Under a metal-bodied cabinet heater, a separate bonding wire is held by one screw. This part keeps the wire in place beside that screw. Datum: the screw's axis on the heater's flat lower face; y to the rear, z up; mm.
- Screw: M4 × 10, driven upward, with a lock washer and a plain washer 9 across and 0.8 thick. The wire lies between this part and the plain washer, beside the screw.
- Wire: 0.75 to 2.5 mm², 1.0 to 1.8 across, running along y. It must not squeeze out sideways.
- The lower face ends at y 5.5, where a flat rear face rises from it. The space behind is free.
- The part must not turn with the screw.
- It carries the bonding current into bare aluminium, in damp air at up to 170 °C.
- 6,000 are needed a year.

The wire must stay put while a turning screw tries to push it out. I fold a channel from 0.8 mm stainless 304, which needs no coating that would come between wire and body.

The channel's walls stand 10.6 mm apart. That leaves 0.8 mm on each side of the centred 9 mm washer, less than the thinnest wire; play in the holes can open one side to 1.2 mm, so this stays to be tested. The walls reach 3.7 mm below the floor. The thickest wire and the washer take 1.8 + 0.8 = 2.6 mm, so the washer always stays between them.

At the rear, a 9 mm wide tab turns up behind the heater's edge. It is bent to 100°, so its tip leans to within 0.3 mm of the rear face and stops the clamp after a few degrees of turn.

It is blanked in a compound die and folded on a multi-slide, with 0.8 mm radii at inside bends and free corners.

The model, in FreeCAD:

```python
"""Earth clamp."""

import math

import FreeCAD as App
import Part
from FreeCAD import Vector

GROOVE_Y = 28
M4_CLEAR = 4.5
EARTH_Y = 22.5
CLAMP_T, CLAMP_R, CLAMP_FLAT, CLAMP_H, CLAMP_TAB, CLAMP_BEND = 0.8, 0.8, 9, 4.5, 3, 100

half = CLAMP_FLAT / 2
wall = half + CLAMP_R


def rounded_block(x, top, radius):
    """Block from the foot of the clamp up to top, with its two top edges along y rounded."""
    block = Part.makeBox(2 * x, CLAMP_FLAT, CLAMP_H + top, Vector(-x, -half, -CLAMP_H))
    edges = [e for e in block.Edges
             if e.CenterOfMass.z > top - 1e-4 and abs(e.CenterOfMass.x) > half]
    return block.makeFillet(radius, edges)


# channel
outside = rounded_block(wall + CLAMP_T, 0, CLAMP_R + CLAMP_T)
inside = rounded_block(wall, -CLAMP_T, CLAMP_R)
channel = outside.cut(inside)

# tab
reach = GROOVE_Y - EARTH_Y
section = Part.Face(Part.makePolygon([
    Vector(-half, reach, -CLAMP_T),
    Vector(half, reach, -CLAMP_T),
    Vector(half, reach, 0),
    Vector(-half, reach, 0),
    Vector(-half, reach, -CLAMP_T),
]))
centre, axis = Vector(0, reach, CLAMP_R), Vector(1, 0, 0)
angle = math.radians(CLAMP_BEND)
flat = section.extrude(Vector(0, -half - reach, 0))
arc = section.revolve(centre, axis, CLAMP_BEND)
tip = section.rotated(centre, axis, CLAMP_BEND).extrude(
    Vector(0, math.cos(angle), math.sin(angle)) * CLAMP_TAB)

clamp = channel.multiFuse([flat, arc, tip]).removeSplitter()

# corners of the two feet and of the tab's end
corners = [e for e in clamp.Edges
           if abs(e.Length - CLAMP_T) < 1e-4
           and (e.CenterOfMass.z < -CLAMP_T or e.CenterOfMass.z > 0)]
clamp = clamp.makeFillet(CLAMP_R, corners)
clamp = clamp.cut(Part.makeCylinder(M4_CLEAR / 2, 3 * CLAMP_T, Vector(0, 0, -2 * CLAMP_T)))

result = clamp
Part.show(result)
```
